Therapists' staff open this lid to reset the range stops and oil the chain of a powered knee brace; closed, it keeps fingers out of the joint. Levels run outward from the brace's back, and positions from the knee axis. A fixed plate, top at 41, has M2.5 threads at radius 11 mm, at 27.5 and 207.5°, and a 15 mm steel ring on the axis rises to 48. Below turns a disc of 59.8 mm, top at 34.5, with 10 mm screw heads at radius 22 that reach 40.5. A threaded shaft with a 13 mm nut stands at (−55, 5) under its own 28 mm cap. The drive's housing, with a 2.5 mm wall, meets the lid at level 37.6 and at x = −80, beside a round drum; the shin swings under the lid up to about level 37. Forty a year, indoors.

The lid has to come off often and still close every gap around a turning disc. It is powder printed in PA12, because its skirt, tongue and curved edge would make a mould dear at forty a year.

The roof is 2.5 mm thick with its underside at 41.5, which clears the passing screw heads by 1 mm. A skirt hangs from it to 0.5 mm above the disc and runs 0.9 mm outside the heads, so a finger can't reach them.

A tongue, 1.1 mm thick and 1.5 mm deep, locates the edge in the housing. Around the axis the lid rests on the fixed plate, and two M2.5 screws hold it there. Their heads are sunk in a raised boss with 2 mm of plastic under them.

The central hole leaves 0.3 mm around the steel ring. A 20 mm hole clears the nut, and the 28 mm cap covers it.

CAD program (CadQuery, mm):

```python
"""Knee cover. Comes off with the idler cap and two screws, for the stop screws, the idler's nut and oiling the chain."""

import math
import cadquery as cq

CENTRES = 131.5  # drum axis to knee axis
DRIVE_ANGLE = -27.5
DRUM_AT, IDLER_AT = (-CENTRES, 0), (-55, 5)
SPINE_TOP = 34.5
FORK_TOP = 41
HOUSING_TOP, WALL = 44, 2.5
PLAY = 0.3  # between printed pieces
CLEARANCE = {2.5: 2.9, 3: 3.4, 4: 4.5, 5: 5.5, 6: 6.6}


def polar(r, angle, about=(0, 0)):
    return about[0] + r * math.cos(math.radians(angle)), about[1] + r * math.sin(math.radians(angle))


def ring_of(d, count, start=0, about=(0, 0)):
    return [polar(d / 2, start + 360 * k / count, about) for k in range(count)]


DRUM_D = 122
FRONT_WALL = (-3, 237, -200)
HOUSING_BACK = [FRONT_WALL, (-122, 9, 54), (*DRUM_AT, DRUM_D / 2), (-80, -55.2, -14.2), (-60, -3, 38), (-23.5, -39.3, -9.3)]
HOUSING_OUTLINE = [(22, -27, 7.5), (-7, -1, 37), *HOUSING_BACK, (-2, -14, 21)]
NOSE_R, NOSE_LIP, RIM_WALL = 30, 37.6, 2
SLOT_TOP = SPINE_TOP + 0.5
NOSE_OPEN = (-128, 73.5)
SCOOP = [(-56, -37, -5), (-58, -48, 2), (-10, -45, 11), (-10, -25.7, 11), (-38, -35.9, 11)]
SCOOP_FROM = -142
COVER_FROM, TONGUE = -80, (1.1, 1.5)  # the knee cover parts from the housing beside the drum; its tongue's width and depth
PIVOT_BOSS_D, PIVOT_BOSS_TOP, PIVOT_HOLES, COVER_SCREW_SEAT = 37, 47, ring_of(22, 2, -DRIVE_ANGLE), 43
HOUSING_SCREWS = [(-78, 43.8), (-53, -33.3), *(polar(54.5, a, DRUM_AT) for a in (105, 180, 255)), (-22, 30.7)]
SPACERS = [(-36, 30), (-86, -31.5), (-67, -31.5)]
LUG_R = 5.5
FORK_OUTLINE = [(0, 0, 27), (*HOUSING_SCREWS[5], -8), (*SPACERS[0], LUG_R), (*IDLER_AT, 12), (-92, -4, -16), (*SPACERS[1], LUG_R), (*SPACERS[2], LUG_R), (*HOUSING_SCREWS[1], -7),
                (-26, -20, -4.5)]
RING_D = 15


def tangents(circles):
    """The straight runs (start, end, heading) from each circle to the next."""
    runs = []
    for (x0, y0, r0), (x1, y1, r1) in zip(circles, circles[1:] + circles[:1]):
        heading = math.degrees(math.atan2(y1 - y0, x1 - x0) - math.asin((r1 - r0) / math.hypot(x1 - x0, y1 - y0)))
        runs.append((polar(r0, heading - 90, (x0, y0)), polar(r1, heading - 90, (x1, y1)), heading))
    return runs


def turn_on(circle, before, after):
    """Degrees through which a path turns on a circle between two runs."""
    return (after[2] - before[2]) % 360 if circle[2] > 0 else -((before[2] - after[2]) % 360)


def level(z):
    return cq.Workplane("XY", origin=(0, 0, z))


def outline(circles, z0, z1, grow=0):
    circles = [(x, y, r + grow) for x, y, r in circles]
    runs = tangents(circles)
    path = level(z0).moveTo(*runs[-1][1])
    for k, circle in enumerate(circles):
        before, after = runs[k - 1], runs[k]
        middle = polar(circle[2], before[2] - 90 + turn_on(circle, before, after) / 2, circle)
        path = path.threePointArc(middle, after[0]).lineTo(*after[1])
    return path.close().extrude(z1 - z0)


def sector(r, start, end, z0, z1):
    return (
        level(z0)
        .lineTo(*polar(r, start))
        .threePointArc(polar(r, (start + end) / 2), polar(r, end))
        .close()
        .extrude(z1 - z0)
    )


def bosses(spots, d, z0, z1):
    return level(z0).pushPoints(spots).circle(d / 2).extrude(z1 - z0)


def cover_plan(z0, z1):
    """All that lies ahead of the drum."""
    return (
        cq.Workplane("XY", origin=(COVER_FROM, 0, z0))
        .box(DRUM_D, DRUM_D, z1 - z0, centered=(False, True, False))
        .cut(bosses([DRUM_AT], DRUM_D + 2 * (PLAY + 1), z0, z1))
    )


def scoop_plan(bore, z0, z1):
    """The scoop behind the knee with its wall, up to a bore about the knee's axis."""
    return (
        outline(SCOOP, z0, z1, WALL)
        .intersect(outline(HOUSING_OUTLINE, z0, z1, -WALL / 2))
        .cut(bosses([(0, 0)], bore, z0, z1))
    )


ceiling = HOUSING_TOP - WALL
tongue_low = NOSE_LIP - TONGUE[1]

shell = (
    outline(HOUSING_OUTLINE, NOSE_LIP, HOUSING_TOP)
    .faces(">Z").edges().fillet(1.5)
    .cut(outline(HOUSING_OUTLINE, NOSE_LIP, ceiling, -WALL))
    .intersect(cover_plan(NOSE_LIP, HOUSING_TOP))
)
pivot_boss = (
    level(HOUSING_TOP)
    .circle(PIVOT_BOSS_D / 2)
    .extrude(PIVOT_BOSS_TOP - HOUSING_TOP, taper=40)
    .faces(">Z").edges().fillet(3)
)
tongue = (
    outline(HOUSING_OUTLINE, tongue_low, NOSE_LIP, TONGUE[0] - WALL)
    .cut(outline(HOUSING_OUTLINE, tongue_low, NOSE_LIP, -WALL))
    .cut(sector(60, NOSE_OPEN[0] - 5, NOSE_OPEN[1] + 12, tongue_low, NOSE_LIP))
    .cut(outline(SCOOP, tongue_low, NOSE_LIP, WALL + PLAY))
    .intersect(cover_plan(tongue_low, NOSE_LIP))
)
nose = sector(60, *NOSE_OPEN, NOSE_LIP, ceiling).intersect(outline(HOUSING_OUTLINE, NOSE_LIP, ceiling, -WALL / 2))

cover = (
    shell
    .union(pivot_boss)
    .union(tongue)
    .union(nose)
    .union(scoop_plan(NOSE_R, NOSE_LIP, ceiling))  # roof of the scoop
    .union(sector(NOSE_R - 0.4, SCOOP_FROM, NOSE_OPEN[1], SLOT_TOP, ceiling))  # skirt over the spine
    .cut(sector(NOSE_R - RIM_WALL - 0.1, -180, NOSE_OPEN[1] + 5, SLOT_TOP, ceiling))
    .cut(outline(FORK_OUTLINE, SLOT_TOP, ceiling, 2 * PLAY))
    .union(bosses([(0, 0)], 29, FORK_TOP, ceiling))  # seats on the fork
    .cut(bosses([IDLER_AT], 20, ceiling, HOUSING_TOP))
    .cut(bosses([(0, 0)], RING_D + 2 * PLAY, FORK_TOP, PIVOT_BOSS_TOP))
    .cut(bosses(PIVOT_HOLES, CLEARANCE[2.5], FORK_TOP, PIVOT_BOSS_TOP))
    .cut(bosses(PIVOT_HOLES, 4.8, COVER_SCREW_SEAT, PIVOT_BOSS_TOP))
)

result = cover
```
